This plate closes the underside of a racing quadcopter's centre. Four 4 mm thick arms lie on it, and a second plate covers them. 3,000 a year are needed.

Positions are from the frame's centre, x to the right and y forward, in mm.
- M3 screws pass through at (±15.25, ±15.25), (±24.2, 28), (±23.7, −24), (±13, 44) and (±13, −35.3).
- Motor thrust levers each arm's inner end down onto the plate with about 45 N.
- A 190 g battery may hang below on a 16 mm strap, pulling 15 N. The arms leave the space above the plate free from y = −11 to 11.
- Solder joints and chafed leads may touch it without a short.
- It flies, so it must be light.

The plate has to insulate, weigh little and join twelve screws, so I rout it from 2 mm phenolic laminate. The outline follows the screws: wide at the arm screws, drawn in to 35 mm at the waist, and notched front and rear, where there is nothing to hold between the pairs of outer screws.

The strap can only cross where the arms leave room. Two slots, 5 mm wide and 20 mm long, sit there at 11.8 mm either side of the centre. They end at y = ±10, inside the free band, and give a 16 mm strap some play. The strap lies over the 18.6 mm bridge between them, and 3.2 mm of plate is left outside each slot.

The screw holes are 3.2 mm, so the arms can be aligned before tightening. All corners of the outline are rounded, which suits the router and leaves no sharp tips to chip in a crash.

The model, in CadQuery:

```python
"""Clamp plate. Lies under the arm roots; its slots take the strap of a battery that hangs below."""

import cadquery as cq

PLATE_T = 2
M3_CLEAR = 3.2
STACK = 30.5  # standard pattern of 36 mm flight controllers, M3
RAIL_GAP, RAIL_T = 21, 5
RAIL_X = (RAIL_GAP + RAIL_T) / 2
FRONT_BOLT, REAR_BOLT = (24.2, 28), (23.7, -24)
FRONT_STUD, REAR_STUD = (STACK / 2, STACK / 2), (STACK / 2, -STACK / 2)
FRONT_FOOT, REAR_FOOT = (RAIL_X, 44), (RAIL_X, -35.3)
FRONT_HOLES = [FRONT_BOLT, FRONT_STUD, FRONT_FOOT]
REAR_HOLES = [REAR_BOLT, REAR_STUD, REAR_FOOT]
FORK_TIP, FORK_ROOT = (8.6, 47.5, 2), (6.3, 29.7, 4)
WAIST = 17.5
PLATE_SIDE = [(29.3, -23, 5), (WAIST, -11.4, 3), (WAIST, 13, 3), (28.8, 29.5, 5), (16, FORK_TIP[1], 3), FORK_TIP, FORK_ROOT]
CLAMP_TAIL = [(3.8, -24, 3), (12, -42.6, 3.4)]
BATTERY_SLOT, BATTERY_SLOT_X = (5, 20, 2), 11.8


def flipped(corners):
    """The same corners on the left side."""
    return [(-x, *rest) for x, *rest in reversed(corners)]


def spots(corners):
    return [c[:2] for c in corners]


def rounded_plate(corners, thickness):
    """A plate with straight edges and rounded corners."""
    body = cq.Workplane("XY").polyline(spots(corners)).close().extrude(thickness)
    for x, y, radius in corners:
        corner = cq.selectors.NearestToPointSelector((x, y, thickness / 2))
        body = body.edges("|Z").edges(corner).fillet(radius)
    return body


BASE_HOLES = FRONT_HOLES + REAR_HOLES + flipped(FRONT_HOLES + REAR_HOLES)

slot_width, slot_length, slot_radius = BATTERY_SLOT
slots = (
    cq.Workplane("XY")
    .rarray(2 * BATTERY_SLOT_X, 1, 2, 1)
    .rect(slot_width, slot_length)
    .extrude(PLATE_T)
    .edges("|Z")
    .fillet(slot_radius)
)

plate = (
    rounded_plate(CLAMP_TAIL + PLATE_SIDE + flipped(CLAMP_TAIL + PLATE_SIDE), PLATE_T)
    .cut(slots)
    .faces(">Z")
    .workplane(origin=(0, 0, 0))
    .pushPoints(BASE_HOLES)
    .hole(M3_CLEAR)
)

result = plate
```
